- Turns a toy aircraft's propeller shaft, and passes the propeller's lift into a ball bearing above it. Datum: the bearing's lower face; depths are downward.
- Pinion: brass, 11 teeth, module 0.5, pressure angle 20°, profile shift +0.3, at 1 to 6 mm depth. Centres are 19 mm.
- Shaft: its lower end, 8 to 2 mm deep, is knurled to 3.1 mm; above that it is 2.99.
- Bearing: inner ring 4.3 mm outside; the shield round it lies 0.3 mm deeper in. Only the inner ring may be touched.
- Loads: 27 mN m and 1.75 N upward, at 5,000 rpm, unlubricated.
- A wall surrounds it at radius 18.5. Weight counts.
- Yearly need: 120,000.

The centres fix 76 teeth in all, so this wheel has 65, with a profile shift of -0.3. Acetal runs dry on brass. The teeth are 3 mm wide and carry 27 / 16.25 = 1.7 N, or about 3 MPa at their roots, so plastic is ample.

To save weight the web is 1.2 mm thick, with six 5.5 mm windows, inside a rim that starts at radius 14.

The hub is 8 mm long, to guide the shaft well. Its bore of 3.06 is 0.04 tight on the knurl. The shaft goes in from below, journal first, so the knurl never stretches the thin nose on top. That nose is 4.8 mm across and 1 mm high. It bears on the inner ring, and its edge stays clear of the recessed shield.

The wheel is injection moulded and fed at the hub. Teeth and bore lie in the same half of the tool, so they stay concentric.

CAD program (build123d, mm):

```python
"""Gear wheel. z = 0 is the lower face of its teeth, 5 below the bearing's lower face, and z points up."""

import functools
import math
from build123d import *

DRAFT = 1  # injection mouldings
LEAD_IN = 0.3
UP = (Align.CENTER, Align.CENTER, Align.MIN)
MODULE = 0.5
WHEEL_TEETH = 65
SHIFT = 0.3
PRESSURE_ANGLE = 20
BACKLASH = 0.05
WHEEL_Z, WHEEL_H, WHEEL_WEB, WHEEL_RIM_R = 27, 3, 1.2, 14
WHEEL_HUB_D, WHEEL_HUB_BELOW, WHEEL_NOSE_D, WHEEL_NOSE_H, WHEEL_BORE = 5.8, 3, 4.8, 1, 3.06
WHEEL_WINDOWS, WHEEL_WINDOW_R, WHEEL_WINDOW_D = 6, 9, 5.5
TOWER_BOTTOM = 32
ROOT_ROUND = 0.4


def slope(angle):
    return math.tan(math.radians(angle))


def turned(points):
    """A half section (r, z) revolved about z."""
    with BuildPart() as ring:
        with BuildSketch(Plane.XZ):
            Polygon(*points, align=None)
        revolve(axis=Axis.Z)
    return ring.part


def boss(x, y, d, z0, z1, angle=DRAFT):
    """A round boss or pin, d across at z0, that narrows toward z1."""
    r0, r1 = d / 2, d / 2 - abs(z1 - z0) * slope(angle)
    return Pos(x, y) * turned([(0, z0), (r0, z0), (r1, z1), (0, z1)])


def pilot(x, y, d, z0, z1, angle=0):
    """A cored hole from its mouth at z0 to z1, with a lead-in; a deep one has draft, and is d across half way down."""
    way, lean = math.copysign(LEAD_IN, z1 - z0), abs(z1 - z0) / 2 * slope(angle)
    return Pos(x, y) * turned([(0, z0), (d / 2 + lean + LEAD_IN, z0), (d / 2 + lean, z0 + way), (d / 2 - lean, z1), (0, z1)])


def gear_outline(teeth, shift):
    """Involute teeth, the first on +x."""
    alpha, pitch_r = math.radians(PRESSURE_ANGLE), MODULE * teeth / 2
    base_r, tip_r, root_r = pitch_r * math.cos(alpha), pitch_r + MODULE * (1 + shift), pitch_r - MODULE * (1.25 - shift)
    involute = lambda a: math.tan(a) - a
    thickness = MODULE * (math.pi / 2 + 2 * shift * math.tan(alpha)) - BACKLASH
    half = lambda r: thickness / (2 * pitch_r) + involute(alpha) - involute(math.acos(min(base_r / r, 1)))
    at = lambda r, a: (r * math.cos(a), r * math.sin(a))
    start, step = max(base_r, root_r), 2 * math.pi / teeth
    radii = (start, (start + tip_r) / 2, tip_r)
    with BuildSketch() as outline:
        with BuildLine():
            for a in (k * step for k in range(teeth)):
                for side in (-1, 1):
                    ThreePointArc(*[at(r, a + side * half(r)) for r in radii])
                    if root_r < base_r:
                        Line(at(root_r, a + side * half(start)), at(start, a + side * half(start)))
                ThreePointArc(at(tip_r, a - half(tip_r)), at(tip_r, a), at(tip_r, a + half(tip_r)))
                ThreePointArc(at(root_r, a + half(start)), at(root_r, a + step / 2), at(root_r, a + step - half(start)))
        make_face()
    return outline.sketch


def wheel_recess(z0, z1):
    """The ring between hub and rim, from a face of the wheel to its web."""
    lean = abs(z1 - z0) * slope(3 * DRAFT)
    with BuildPart() as recess:
        add(turned([(WHEEL_HUB_D / 2, z0), (WHEEL_RIM_R, z0), (WHEEL_RIM_R - lean, z1), (WHEEL_HUB_D / 2 + lean, z1)]))
        fillet(recess.edges().filter_by_position(Axis.Z, z1 - 0.01, z1 + 0.01).filter_by(GeomType.CIRCLE), ROOT_ROUND)
    return recess.part


def wheel_bore():
    """The shaft goes in from below, journal first, so that its knurl never passes the thin nose."""
    return pilot(0, 0, WHEEL_BORE, -WHEEL_HUB_BELOW, TOWER_BOTTOM - WHEEL_Z)


@functools.cache
def make_gear_wheel():
    top, dish = TOWER_BOTTOM - WHEEL_Z, (WHEEL_H - WHEEL_WEB) / 2
    with BuildPart() as wheel:
        extrude(gear_outline(WHEEL_TEETH, -SHIFT), WHEEL_H, dir=(0, 0, 1))
        add(wheel_recess(0, dish), mode=Mode.SUBTRACT)
        add(wheel_recess(WHEEL_H, WHEEL_H - dish), mode=Mode.SUBTRACT)
        add(boss(0, 0, WHEEL_HUB_D, 0, -WHEEL_HUB_BELOW))
        add(boss(0, 0, WHEEL_HUB_D, WHEEL_H, top - WHEEL_NOSE_H))
        add(boss(0, 0, WHEEL_NOSE_D, top - WHEEL_NOSE_H, top))  # bears on the inner ring alone: the shield lies 0.3 deeper
        with PolarLocations(WHEEL_WINDOW_R, WHEEL_WINDOWS):
            Cylinder(WHEEL_WINDOW_D / 2, WHEEL_H, align=UP, mode=Mode.SUBTRACT)
        add(wheel_bore(), mode=Mode.SUBTRACT)
    return wheel.part


result = make_gear_wheel()
```
